- Outer track of a sloping tote lane on a rack. It holds a roller cassette and keeps the tote from running off sideways.
- Datum: middle of the track's underside; sideways distances point outwards.
- Cassette: 35.6 mm wide, slid in from one end. Its rollers are 30.4 mm wide and their tops 23 above the datum. It must not lift out.
- Tote: its ribbed side runs 30 outwards from the datum, starting 8 mm above the rollers.
- Supports: a clip at each end with an M5 thread, 583.6 mm apart.
- Room: the clips' hooks leave 607 mm of length.
- Load: half of a 15 kg tote, and 30 N sideways when the vehicle brakes.
- Handled by people; indoors. 400 a year.

The section is the same all along, so track and side guide are extruded as one piece in 6063 and sawn to 604 mm. A separate guide would need its own brackets on every lane.

The channel is 40 mm wide with 2 mm walls. Its lips leave 31 mm open for the rollers and hold the cassette's sides down.

On the outer side a 2 mm arm carries a wall whose face is 35 mm out, 5 mm from the tote's ribs. It rises to 46 mm, which is 23 mm above the rollers and well past the ribs' lower ends. If 30 N at its top bends only 100 mm of the arm, the stress is about 13 MPa.

Two 5.5 mm holes match the clips. The sawn ends are broken by 0.3 mm for the hand.

The model, in build123d:

```python
"""Guide rail. The outer track of a tote lane: its wall stands 23 above the rollers and keeps the tote from running off sideways."""

from math import cos, radians
from build123d import *

EDGE_BREAK = 0.3
RACK_W = 650
SLOPE = 7.5
LANE_L = RACK_W / cos(radians(SLOPE))
TRACK_W, TRACK_H, TRACK_FLOOR, TRACK_WALL, TRACK_END, TRACK_SCREW = 40, 18, 2.5, 2, 26, 36
TRACK_L = round(LANE_L - 2 * TRACK_END)
GUIDE_RAIL_Y, LIP_Y, LIP_H = 487, 522, 46
DOWN = (Align.CENTER, Align.CENTER, Align.MAX)


def holes(places, d, plane=Plane.XY, depth=None):
    """Round holes square to a plane: right through, or to a depth below it."""
    with Locations(plane), Locations(*places):
        if depth is None:
            Cylinder(d / 2, 1500, mode=Mode.SUBTRACT)
        else:
            Cylinder(d / 2, depth, align=DOWN, mode=Mode.SUBTRACT)


def rounded(corners, radius):
    """A face through corners, each rounded."""
    with BuildSketch() as sketch:
        Polygon(*corners, align=None)
        fillet(sketch.vertices(), radius)
    return sketch.sketch


def track_outline(guide=False):
    """A channel whose lips keep the roller strip in; a guide rail has a wall for the tote on an arm at its +y side."""
    w, inner, lip = TRACK_W / 2, TRACK_W / 2 - TRACK_WALL, LIP_Y - GUIDE_RAIL_Y
    half = [(w, 0), (w, TRACK_H), (w - 4.5, TRACK_H), (w - 4.5, TRACK_H - 1.7), (inner, TRACK_H - 1.7), (inner, TRACK_FLOOR)]
    wall = [(w, 0), (w, TRACK_H - TRACK_WALL), (lip + TRACK_WALL, TRACK_H - TRACK_WALL), (lip + TRACK_WALL, LIP_H), (lip, LIP_H), (lip, TRACK_H), *half[2:]]
    return rounded((wall if guide else half) + [(-x, y) for x, y in half[::-1]], 0.4)


TRACK_HOLES = [(s * (LANE_L / 2 - TRACK_SCREW), 0) for s in (-1, 1)]
section = track_outline(guide=True)

with BuildPart() as part:
    extrude(Plane.YZ * section, TRACK_L / 2, both=True)
    chamfer(part.faces().filter_by(Axis.X).edges(), EDGE_BREAK)
    holes(TRACK_HOLES, 5.5)

result = part.part
```
